The side guard of a robot cell is a clear 5 mm sheet that ends at a slim corner post. The post is too narrow to bolt through, so this part gives the bolts a place beside it.
- Post: 304 tube, 40 by 40 by 2 mm, outer corners 4 mm, standing from 166 to 1,890 mm above the floor.
- The sheet lies on the post's inner side, from 175 to 1,880 mm high.
- M6 bolts at heights 230, 630, 1,030, 1,430 and 1,830 mm, 34 mm in front of the post's middle. Their button heads, 10.5 mm across, lie on the post's side and are turned with a hex key.
- A person may lean on the sheet with 300 N; take it all on one bolt.
- Wiped down daily. 200 a year.

I use one long flat strip of 304, laser-cut from 3.04 mm sheet and welded to the post's inner face. It backs the sheet's edge over its whole height, 175 to 1,880 mm, where five separate lugs would leave gaps and need five set-ups.

Measured from the post's middle, it runs from 48 mm in front to 16 mm behind. The back edge stops where the post's corner begins to round, so the strip lies on flat metal right up to that edge. The weld beside it runs onto the round, which falls away only 0.5 mm under a 2 mm bead. A second weld fills the groove at the post's front corner; the sum below counts on it. In front, 14 mm is left beyond the bolt line.

The bolts stand 14 mm off the post's face, which leaves almost 9 mm beside each head. The holes are 6.6 mm. With 300 N on one bolt, 18 mm from the flat of the post, and only 60 mm of the strip's height helping, the stress is 5,400 / (60 × 3.04² / 6) = 58 MPa.

The model, in CadQuery:

```python
"""Corner flat."""

import cadquery as cq

CLEAR = {3: 3.4, 4: 4.5, 5: 5.5, 6: 6.6, 8: 9, 10: 11, 12: 13.5, 16: 18}
GA11 = 3.04

SLIM = 40
POST_WALL = 2
PANEL_LOW = 175
PANEL_TOP = 1880
SCREW_ROWS = [230 + 200 * k for k in range(9)]  # heights above the floor; the bolts take every second one
BOLT_ROWS = SCREW_ROWS[::2]
FLAT_BOLT = 34
FLAT_EDGE = 14


def post_flat(front, back, rows):
    """Welded on a slim post's inner face; x along the cell from the post's middle, y up."""
    return (
        cq.Workplane("XY")
        .center((front + back) / 2, (PANEL_LOW + PANEL_TOP) / 2)
        .rect(back - front, PANEL_TOP - PANEL_LOW)
        .extrude(GA11)
        .edges("|Z")
        .fillet(3)
        .faces(">Z")
        .workplane(origin=(0, 0, GA11))
        .pushPoints([(x, y) for x in rows for y in BOLT_ROWS])
        .hole(CLEAR[6])
    )


result = post_flat(-FLAT_BOLT - FLAT_EDGE, SLIM / 2 - 2 * POST_WALL, (-FLAT_BOLT,))
```
